Inside a 1600 A breaker, a cover is needed over the arc chamber of the left pole, so that hot gas at up to 5 bar leaves only through the arc plates. Datum: the pole's centre line, the breaker's middle, and the plane where base and case cover meet. A recess in the base, 139.2 mm wide and 5 mm deep, takes this part's edge from 56 to 195.7 mm above the middle; the pole's chamber is 132.8 mm wide and ends 193 mm above the middle. A cross wall of the base, open over 104 mm in its middle, reaches to 7 mm below the plane; its upper face lies 64.7 mm above the middle there, and 65.5 mm at the terminal. The arc plates' stack is 110 mm wide, lies 76 to 152 mm above the middle and reaches to 1 mm below the plane. A copper terminal lies 97.3 mm below the plane. A pair of moving contacts, 6 mm wide together, swings on the centre line and reaches into the stack from below. There are 80 mm of room in front of the plane. 1000 a year.

Live parts on both sides and an arc behind call for a glass-filled thermoset. SMC, compression moulded, gives roof, wall and ribs in one piece.

A 5 mm flange, 138.8 mm wide, fills the recess, so base and case cover clamp it without screws. The roof rises 9 mm to clear the stack. From the wall to the chamber's end the gas bears on pocket and flange alike, over 132.8 x 118 mm, so 5 bar pushes the cover forward with 0.5 x 132.8 x 118 = 7.8 kN. The 5 mm skin is therefore backed by four cross ribs and two lengthwise ones, 25 mm high.

A 10 mm wall, 70 mm above the middle, closes the chamber toward the contacts' pivot. At 117 mm it is narrower than the chamber, but it laps the base's cross wall by 6 mm a side, and the gas presses it against that. It stops 0.6 mm short of the terminal, so that the flange seats first. A slot, 10 mm wide at its mouth, lets the contact pair through with 2 mm a side there.

All faces have draft, and the roots of ribs and wall are blended.

CAD program (FreeCAD, mm):

```python
"""Left hood.

x = 0 is the middle pole's centre line, and this pole's is at x = -152.4; y counts up from the breaker's middle.
z counts toward the front from the back of the terminals; base and case cover meet at z = 110.
"""

import math

import FreeCAD as App
import Part
from FreeCAD import Vector

BAR_T = 6.35
POLE_PITCH = 152.4
CHAMBER_L = 386
CASE_WALL = 6
SPLIT_Z = 110
BARRIER_X = 80
ARC_WALL_Y = 70
ARC_WALL_T = 10
ARC_WALL_PLAY = 0.6
ARC_SLOT_W = 10
WALL_ROOT_R = 2
RIB_ROOT_R = 1.5
HOOD_ROOT_R = 1.25
LID_T = 5
LID_SEAT = 3
VAULT_H = 9
CHAMBER_W = 2 * (POLE_PITCH - BARRIER_X - CASE_WALL)
LID_W = CHAMBER_W + 2 * LID_SEAT
LID_L = CHAMBER_L + 5
LID_Z = SPLIT_Z - LID_T
VAULT = (POLE_PITCH, 52)
VAULT_W = 114
VAULT_L = 210
HOOD_Y = 56
HOOD_RIB_YS = (90, 115, 140, 168)
HOOD_RIB_H = 25
HOOD_SPINE_X = 14
HOOD_SPINE_Y = 58
STRAP_T = 2 * BAR_T
UP = Vector(0, 0, 1)
RIGHT = Vector(1, 0, 0)


def drafted(at, width, length, radius, z0, z1, draft=1, blend=0):
    """A moulded block or pocket that has its size at z0 and narrows toward z1, where its edges may be blended."""
    height = abs(z1 - z0)
    inset = height * math.tan(math.radians(draft))
    w, l = width / 2, length / 2
    block = Part.makeWedge(-w, 0, -l, inset - l, inset - w, w, height, l, l - inset, w - inset)
    block.rotate(Vector(), RIGHT, 90)
    if radius:
        # each corner is a quarter of an upright cone
        corners, cones = [], []
        for i, (sx, sy) in enumerate([(1, 1), (-1, 1), (-1, -1), (1, -1)]):
            place = App.Placement(Vector(sx * (w - radius), sy * (l - radius), 0), App.Rotation(UP, 90 * i))
            corner = Part.makeBox(2 * radius, 2 * radius, height)
            corner.Placement = place
            corners.append(corner)
            cone = Part.makeCone(radius, radius - inset, height, Vector(), UP, 90)
            cone.Placement = place
            cones.append(cone)
        block = block.cut(corners).fuse(cones).removeSplitter()
    if blend:
        block = block.makeFillet(blend, [e for e in block.Edges if e.CenterOfMass.z > height - 0.01])
    if z1 < z0:
        block.rotate(Vector(), RIGHT, 180)
    return block.translated(Vector(at[0], at[1], z0))


def midpoint(edge):
    return edge.valueAt((edge.FirstParameter + edge.LastParameter) / 2)


def blend_roots(body, block, radius):
    """Adds a block to the body and rounds the sharp inside corners where they meet."""
    joined = body.fuse(block).removeSplitter()
    roots = []
    for edge in joined.Edges:
        point = Part.Vertex(midpoint(edge))
        if block.distToShape(point)[0] < 1e-3 and body.distToShape(point)[0] < 1e-3:
            roots.append(edge)
    return joined.makeFillet(radius, sorted(roots, key=lambda edge: tuple(midpoint(edge))))


def both(size, about=0):
    return about - size, about + size


def hood_flange(x, width):
    return drafted((x, (HOOD_Y + LID_L / 2) / 2), width, LID_L / 2 - HOOD_Y, 9, SPLIT_Z, LID_Z)


def arc_vault(body, x, length, span):
    """The ribbed roof over a chute, and the wall that shuts its arc chamber behind the arcing contacts: the gas leaves through the plates."""
    roof, at = SPLIT_Z + VAULT_H, (x, VAULT[1] + (VAULT_L - length) / 2)
    vault = drafted(at, VAULT_W + 2 * LID_T, length + 2 * LID_T, 8, SPLIT_Z, roof, blend=4)
    body = blend_roots(body, vault, WALL_ROOT_R)
    for spine_x in both(HOOD_SPINE_X, x):
        spine = drafted((spine_x, (HOOD_SPINE_Y + HOOD_RIB_YS[-1]) / 2), LID_T, HOOD_RIB_YS[-1] - HOOD_SPINE_Y, 1.5, SPLIT_Z, roof + HOOD_RIB_H)
        body = blend_roots(body, spine, RIB_ROOT_R)
    for y in HOOD_RIB_YS:
        rib = drafted((x, y), span - 2 * HOOD_ROOT_R, LID_T, 1.5, SPLIT_Z, roof + HOOD_RIB_H)
        body = blend_roots(body, rib, HOOD_ROOT_R)
    body = body.cut(drafted(at, VAULT_W, length, 3, LID_Z, roof - LID_T, blend=1.5))  # clears the chute and the arcing fingers
    wall = drafted((x, ARC_WALL_Y), VAULT_W + 3, ARC_WALL_T, 0, roof - LID_T, STRAP_T + ARC_WALL_PLAY, 0.5)
    body = blend_roots(body, wall, HOOD_ROOT_R)
    return body.cut(drafted((x, ARC_WALL_Y), ARC_SLOT_W, 2 * ARC_WALL_T, 0, STRAP_T, LID_Z - 1, 0.5))  # for the arcing fingers


x = -POLE_PITCH
width = LID_W
span = CHAMBER_W

part = hood_flange(x, width)
part = arc_vault(part, x, VAULT[1] + VAULT_L / 2 - ARC_WALL_Y + 2, span)

result = part
Part.show(result)
```
